This part joins a reducer to a robot's forearm, and takes 2,900 N m of bending and 280 N m of torque at peak. Measured back from the forearm's face: a fixed sleeve ends at 23 mm, a seal of 90 bore lies at 24 to 32, taper roller bearings of 80 bore at 34 to 54 and 94 to 114, preloaded by an M80 x 2 nut 15 wide behind them, and the reducer's output at 127, a 64 mm boss with eight M6 threads on a 50 circle and a 4 mm pin hole at radius 25. The forearm, 158 mm across, has a 96 H7 bore 5 deep, an 8 mm pin at radius 68 and six M10 screws in three pairs 38 apart, 66 out; the sleeve's twelve M6 screws, on a 132 circle, are tightened after assembly, and a 36 mm cable tube is pressed through the middle. Seen from the forearm, and counted anticlockwise from the 4 mm gauge hole in the sleeve's side, the three pairs stand at 46, 166 and 286 degrees, the forearm's pin at 120, the sleeve's screws every 30 from 15, and the reducer's pin at 0, midway between two of its threads. 300 a year, in grease.

One piece of C45 holds flange, bearing seats and output in line. The cable room and flange are turned in one chucking, the seats and thread in a second.

The bore is 62 mm, because the output screws' heads on the 50 circle measure 60 over all. It ends at a web 33 thick, through which eight M6 screws hold the reducer. At the front bearing the section is 80 over 62: 2,900,000 / 32,100 mm³ = 90 MPa.

The front cone is tight on its seat. The rear seat is 0.02 under size, so the nut can slide that cone to set the preload.

The flange is 22 thick and 158 across, 1 mm clear of the sleeve. It has six M10 threads, and twelve 11 mm holes through which the sleeve's screws pass. A 4 mm lip centres the forearm.

O-rings inside and outside the ring of output screws keep grease from the screw holes. A gauge hole enters the rim.

The model, in OpenSCAD:

```openscad
/* J4 shaft. Joins the J4 reducer's flexspline to the forearm; its flange carries on the line of the fixed sleeve.
z runs toward the forearm, whose face is at z = 480: what lies 23 back from that face is at z = 457. */

$fn = 96;
TURNED_FN = 360;
eps = 0.01;

STOCK = 3;  // the gauge hole's cutter begins so far outside the rim
PLAY = 0.02;  // off the shaft: at small pilots
WIDE_PLAY = 0.05;  // off the shaft: at the forearm's pilot
M6_CLEAR = 6.6;
M6_HEAD = 11;
DRILL_POINT = 118;

R4_OUTPUT = 64;
R4_OUTPUT_Z = 38;
R4_CASE_RING = [132, 12, 15];  // pitch circle, count, first angle
R4_OUTPUT_RING = [50, 8, 22.5];
R4_DOWEL = [25, 4];  // radius, diameter
J4_HOLLOW = 38;
FOREARM_DOWEL = 8;
DOWEL_SINK = [2.5, 1.5];  // a collar's counterbore: added diameter, depth
J4_HOLLOW_RING = 1.5;
J4_RING_GROOVE = [2, 1.15];  // for a cord of 1.5
ZERO_PIN = 4;  // every axis is set to zero by a gauge, whose pins enter a reamed hole in each of its two links
J4_SEAT_X = 315;
J4_TUBE_SEAT = 36;
SLEEVE_END = 457;
SLEEVE_R = 79;
SLEEVE_GAP = 1;
J4_SHAFT_BORE = 62;
J4_SHAFT_WEB = 33;
J4_BEARING = [80, 110, 20];
J4_BEARING_X = [366, 446];
J4_NUT_PITCH = 2;
J4_FRONT_SEAL = [90, 110, 8];
FOREARM_X = 480;
ROOT_PAIRS = [46, 166, 286];
ROOT_R = 66;
ROOT_SPREAD = 19;
ROOT_PILOT = 96;
ROOT_TAP = 10;
ROOT_DOWEL = [68, 120];  // radius, angle
PILOT_HIGH = 4;

CUP_BACK = J4_BEARING_X[1] - J4_BEARING[2];
J4_SHAFT_SEAT = J4_SEAT_X + R4_OUTPUT_Z;
J4_SHAFT_END = FOREARM_X;
J4_SHAFT_TIP = FOREARM_X + PILOT_HIGH;
J4_SHAFT_START = J4_SHAFT_SEAT - 7;
J4_SHAFT_FLOOR = J4_SHAFT_SEAT + J4_SHAFT_WEB;
J4_SHAFT_FLANGE = SLEEVE_END + SLEEVE_GAP;
J4_REAR_SEAT = (J4_BEARING[0] - PLAY) / 2;
J4_FRONT_SEAT = J4_BEARING[0] / 2 + 0.01;
J4_RELIEF = [J4_BEARING[0] - 1.5 * J4_NUT_PITCH, J4_BEARING_X[0] - 2, J4_BEARING_X[0] + 2];  // run-out of the nut's thread: diameter, from, to

J4_SHAFT_JOURNAL = [
    [J4_REAR_SEAT - 1.5, J4_SHAFT_START],
    [J4_REAR_SEAT, J4_SHAFT_START + 1.5],
    [J4_REAR_SEAT, CUP_BACK - 2],
    [J4_FRONT_SEAT, CUP_BACK],
    [J4_FRONT_SEAT, J4_BEARING_X[1]],
    [J4_FRONT_SEAL[0] / 2 - 0.5, J4_BEARING_X[1]],
    [J4_FRONT_SEAL[0] / 2, J4_BEARING_X[1] + 1.5],
    [J4_FRONT_SEAL[0] / 2, J4_SHAFT_FLANGE],
    [SLEEVE_R - 0.5, J4_SHAFT_FLANGE]
];
J4_SHAFT_RIM = [
    [SLEEVE_R, J4_SHAFT_FLANGE + 0.5],
    [SLEEVE_R, J4_SHAFT_END - 0.5],
    [SLEEVE_R - 0.5, J4_SHAFT_END],
    [(ROOT_PILOT - WIDE_PLAY) / 2, J4_SHAFT_END],
    [(ROOT_PILOT - WIDE_PLAY) / 2, J4_SHAFT_TIP - 0.6],
    [ROOT_PILOT / 2 - 0.6, J4_SHAFT_TIP]
];
J4_SHAFT_ROOM = [
    [J4_SHAFT_BORE / 2 + 2, J4_SHAFT_TIP],
    [J4_SHAFT_BORE / 2, J4_SHAFT_TIP - 2],
    [J4_SHAFT_BORE / 2, J4_SHAFT_FLOOR],
    [J4_TUBE_SEAT / 2 + 0.5, J4_SHAFT_FLOOR],
    [J4_TUBE_SEAT / 2, J4_SHAFT_FLOOR - 0.5]
];
J4_SHAFT_GROOVE = [R4_OUTPUT + 2 * J4_RING_GROOVE[1], J4_SHAFT_SEAT - 2 - J4_RING_GROOVE[0], J4_SHAFT_SEAT - 2];  // diameter, from, to
J4_SHAFT_RECESS = [J4_HOLLOW / 2 + J4_HOLLOW_RING, J4_SHAFT_SEAT + J4_RING_GROOVE[1]];  // radius, floor
J4_SHAFT_PILOT = [
    [J4_TUBE_SEAT / 2, J4_SHAFT_RECESS[1]],
    J4_SHAFT_RECESS,
    [J4_SHAFT_RECESS[0], J4_SHAFT_SEAT],
    [R4_OUTPUT / 2, J4_SHAFT_SEAT],
    [R4_OUTPUT / 2, J4_SHAFT_START + 0.6],
    [R4_OUTPUT / 2 + 0.6, J4_SHAFT_START]
];

// A rectangle of the turned profile, between two radii and two heights.
module band(r0, r1, z0, z1) {
    translate([r0, z0]) square([r1 - r0, z1 - z0]);
}

module turned() {
    rotate_extrude($fn = TURNED_FN)
        difference() {
            polygon(concat(J4_SHAFT_JOURNAL, J4_SHAFT_RIM, J4_SHAFT_ROOM, J4_SHAFT_PILOT));
            band(J4_RELIEF[0] / 2, J4_BEARING[0] / 2 + 1, J4_RELIEF[1], J4_RELIEF[2]);
            band(R4_OUTPUT / 2 - 1, J4_SHAFT_GROOVE[0] / 2, J4_SHAFT_GROOVE[1], J4_SHAFT_GROOVE[2]);
        }
}

// Like holes on a pitch circle: [pitch circle, count, first angle].
module on_ring(ring) {
    for (k = [0 : ring[1] - 1])
        rotate(ring[2] + 360 * k / ring[1]) translate([ring[0] / 2, 0, 0]) children();
}

module through_hole(d, z0, z1) {
    translate([0, 0, z0 - eps]) cylinder(d = d, h = z1 - z0 + 2 * eps);
}

// A reamed hole from its mouth along +z; drilled is the depth of the drill's full diameter.
module reamed_hole(d, depth, drilled, sink = 0, lead = eps) {
    core = (d - 0.2) / 2;
    rotate_extrude()
        polygon([
            [0, -lead],
            [d / 2, -lead],
            [d / 2, depth],
            [core, depth],
            [core, drilled],
            [0, drilled + core / tan(DRILL_POINT / 2)]
        ]);
    if (sink > 0)
        translate([0, 0, -lead]) cylinder(d = d + DOWEL_SINK[0], h = sink + lead);
}

difference() {
    turned();

    // J4 output screws
    on_ring(R4_OUTPUT_RING) through_hole(M6_CLEAR, J4_SHAFT_SEAT, J4_SHAFT_FLOOR);

    // J4 dowel, pressed in up to its collar
    translate([R4_DOWEL[0], 0, J4_SHAFT_SEAT])
        reamed_hole(R4_DOWEL[1], R4_DOWEL[1] + 1 + DOWEL_SINK[1], R4_DOWEL[1] + 3 + DOWEL_SINK[1], sink = DOWEL_SINK[1]);

    // forearm screws
    for (angle = ROOT_PAIRS, side = [-1, 1])
        rotate(angle) translate([ROOT_R, side * ROOT_SPREAD, 0])
            through_hole(ROOT_TAP, J4_SHAFT_FLANGE, J4_SHAFT_END);

    // ways to the case screws
    on_ring(R4_CASE_RING) through_hole(M6_HEAD, J4_SHAFT_FLANGE, J4_SHAFT_END);

    // forearm dowel
    rotate(ROOT_DOWEL[1]) translate([ROOT_DOWEL[0], 0, J4_SHAFT_END]) rotate([180, 0, 0])
        reamed_hole(FOREARM_DOWEL, FOREARM_DOWEL + 1, FOREARM_DOWEL + 3);

    // zero gauge
    translate([SLEEVE_R, 0, J4_SHAFT_FLANGE + 11]) rotate([0, -90, 0])
        reamed_hole(ZERO_PIN, 6, 6.5, lead = STOCK);
}
```
